- Front plate of a servo motor: fixes it to the machine and carries its locating bearing. 1,500 a year.
- Datum: shaft axis and mounting face, z = 0, positive towards the shaft end.
- Machine: 80 mm pilot bore, 3.5 mm deep; four M6 bolts on a 100 mm circle at 45°. A 60 mm coupling turns against the shaft's shoulder at z = 0.
- Housing: 74 mm square, its corners turned down to 85 mm across to clear the M6 bolts, face at z = -9, bore 66.5 H7, M4 threads at x ±24.4, y ±29.1.
- Bearing: 35 mm outside, z = -19 to -8, clamped from behind by a 55 mm ring with a 2 mm lip, on three M3 screws from the front, 48 mm circle, at 30°, 150° and 270°. Their holes lead into the motor, so a sealing washer, 6.35 mm across and 1.2 mm thick, lies under each head.
- Brake dowel: 4 mm, radius 22.5, at 90°, ends at z = -16.25.
- Lip seal 28 x 6 mm, on a collar track from z = -8 to -1.8.
- Loads: 440 N radial, 120 N axial, 7.5 N m.
- About 105 °C, IP65.

The bearing must run true to the machine's pilot bore. I therefore turn spigot and bearing seat in one chucking, from a slice of square 6061-T6 bar, then pilot and mounting face on a mandrel in that seat, and hold the seat to the pilot within 0.015 mm.

The plate is 86 mm square and 9 mm thick. A recess, 65 mm across at its floor, lies 0.5 mm behind the shoulder, so the coupling runs free. The M4 heads sit in counterbores whose floors are 4.2 mm below the mounting face. These cut the pilot's rim in four places, which leaves enough of it to centre.

The spigot is 66.46 mm across and 5.5 mm long, with a groove for a 1.5 mm O-ring. A 55 mm hub reaches back round the bearing and ends 1.7 mm behind its rear face. That is 0.3 mm short of the clamping ring, so the force goes into the bearing and not the hub. The dowel hole is reamed to 4.1 mm.

The model, in build123d:

```python
"""Flange."""

import math
from build123d import *

FLANGE, FLANGE_T, FLANGE_CLIP = 86, 9, 4.5
BOLT_CIRCLE, BOLT_HOLE = 100, 7
PILOT_D, PILOT_H = 80, 3
RECESS_D, RECESS_Z = 66, -0.5  # its floor lies behind the shaft's shoulder, so that the 60 mm coupling runs free
SCREW_CIRCLE, FRONT_SCREW_ANGLE = 76, 50
CLAMP_CIRCLE, CLAMP_ANGLE = 48, 30
M3_CLEAR, M4_CLEAR = 3.4, 4.5
M3_SINK, M4_SINK = 6.5, 7.5
CLAMP_SINK_Z, FRONT_HEAD_Z = -4.4, -4.2  # floors of the counterbores
HOUSING_Z = -FLANGE_T
LEAD_IN, EDGE = 0.5, 0.3
FRONT_SEAT = 66.5
SPIGOT_PLAY, SPIGOT_L = 0.04, 5.5
GROOVE_W = 2
GROOVE_DEPTH = 1.2
GROOVE_AT = 2.5
DRILL_POINT = 140
FRONT_BEARING = (15, 35, 11)
FRONT_BEARING_Z = -19
SEAL_OD, SEAL_W, SEAL_Z = 28, 6, RECESS_Z
WEB_BORE, SHIELD_RELIEF = 25, 30
HUB_D = 55
CLAMP_LIP = 2
CLAMP_NIP = 0.3  # the ring stays clear of the hub even on a bearing 0.12 under width
DOWEL_D = 4
DOWEL_R = 22.5
DOWEL_ANGLE = 90
DOWEL_PLAY = 0.1
DOWEL_DRILL = 3.8
DOWEL_REAMED = 5.5
DOWEL_DRILLED = 6.5


def polar(radius, angle, side=0):
    """A point at that radius and angle, moved sideways towards larger angles."""
    c, s = math.cos(math.radians(angle)), math.sin(math.radians(angle))
    return (radius * c - side * s, radius * s + side * c)


def circle_of(diameter, count, start):
    return [polar(diameter / 2, start + 360 * k / count) for k in range(count)]


def corners_of(x, y):
    return [(x, y), (-x, y), (-x, -y), (x, -y)]


def slope(angle):
    return math.tan(math.radians(angle))


BOLT_HOLES = circle_of(BOLT_CIRCLE, 4, 45)
FRONT_SCREWS = corners_of(*polar(SCREW_CIRCLE / 2, FRONT_SCREW_ANGLE))
CLAMP_SCREWS = circle_of(CLAMP_CIRCLE, 3, CLAMP_ANGLE)
DOWEL = polar(DOWEL_R, DOWEL_ANGLE)


def half_section(outline):
    with BuildSketch(Plane.XZ, mode=Mode.PRIVATE) as section:
        with BuildLine():
            for start, end in zip(outline, outline[1:] + outline[:1]):
                ends = (start[0] / 2, start[1]), (end[0] / 2, end[1])
                if len(end) == 3:
                    RadiusArc(*ends, end[2])
                else:
                    Line(*ends)
        make_face()
    return section.sketch


def blind_hole(size, drill, depth, drill_depth):
    """A tapped or reamed hole that runs down from z = 0."""
    point = drill / 2 / slope(DRILL_POINT / 2)
    with BuildPart(mode=Mode.PRIVATE) as hole:
        revolve(half_section([(0, 0), (size, 0), (size, -depth), (drill, -depth), (drill, -drill_depth), (0, -drill_depth - point)]), Axis.Z)
    return hole.part


def spigot(seat, root, way):
    """Outline of a spigot from its root to its tip: O-ring groove and lead-in."""
    d, floor = seat - SPIGOT_PLAY, seat - 2 * GROOVE_DEPTH
    near, far = GROOVE_AT - GROOVE_W / 2, GROOVE_AT + GROOVE_W / 2
    steps = [(d, 0), (d, near), (floor, near), (floor, far), (d, far), (d, SPIGOT_L - LEAD_IN), (d - 2 * LEAD_IN, SPIGOT_L)]
    return [(size, root + way * along) for size, along in steps]


def seat_mouth(seat, face, way):
    """Outline of the 20 degree lead-in that an O-ring or a seal passes."""
    return [(seat + 2 * slope(20), face), (seat, face + way)]


HUB_Z = FRONT_BEARING_Z - CLAMP_LIP + CLAMP_NIP
SEAT_Z = FRONT_BEARING_Z + FRONT_BEARING[2]
FLANGE_PILOT = [(PILOT_D - 2 * LEAD_IN, PILOT_H), (PILOT_D, PILOT_H - LEAD_IN), (PILOT_D, 0)]
FLANGE_SPIGOT = spigot(FRONT_SEAT, HOUSING_Z, -1) + [(HUB_D, HOUSING_Z - SPIGOT_L), (HUB_D, HUB_Z + EDGE), (HUB_D - 2 * EDGE, HUB_Z)]
FLANGE_BEARING_SEAT = [(FRONT_BEARING[1] + 2 * LEAD_IN, HUB_Z), (FRONT_BEARING[1], HUB_Z + LEAD_IN), (FRONT_BEARING[1], SEAT_Z),
                       (SHIELD_RELIEF, SEAT_Z), (SHIELD_RELIEF, SEAT_Z + LEAD_IN), (WEB_BORE, SEAT_Z + LEAD_IN)]
FLANGE_SEAL_SEAT = [(RECESS_D, PILOT_H), (RECESS_D - 1, RECESS_Z), *seat_mouth(SEAL_OD, RECESS_Z, -1), (SEAL_OD, SEAL_Z - SEAL_W), (WEB_BORE, SEAL_Z - SEAL_W)]

with BuildPart() as flange:
    with BuildSketch() as plate:
        Rectangle(FLANGE, FLANGE)
        chamfer(plate.vertices(), FLANGE_CLIP)
    extrude(amount=-FLANGE_T)
    revolve(half_section([(0, PILOT_H), *FLANGE_PILOT, *FLANGE_SPIGOT, (0, HUB_Z)]), Axis.Z)
    revolve(half_section([(0, PILOT_H), *FLANGE_SEAL_SEAT, *FLANGE_BEARING_SEAT[::-1], (0, HUB_Z)]), Axis.Z, mode=Mode.SUBTRACT)
    with Locations(Plane.XY.offset(PILOT_H)):
        with Locations(*BOLT_HOLES):
            Hole(BOLT_HOLE / 2)
        with Locations(*FRONT_SCREWS):
            CounterBoreHole(M4_CLEAR / 2, M4_SINK / 2, PILOT_H - FRONT_HEAD_Z)
        with Locations(*CLAMP_SCREWS):
            CounterBoreHole(M3_CLEAR / 2, M3_SINK / 2, PILOT_H - CLAMP_SINK_Z)
    with Locations(Location((*DOWEL, HUB_Z), (0, 180, 0))):
        add(blind_hole(DOWEL_D + DOWEL_PLAY, DOWEL_DRILL, DOWEL_REAMED, DOWEL_DRILLED), mode=Mode.SUBTRACT)
        CounterSinkHole(DOWEL_D / 2, DOWEL_D / 2 + LEAD_IN, 1, 90)

result = flange.part
```
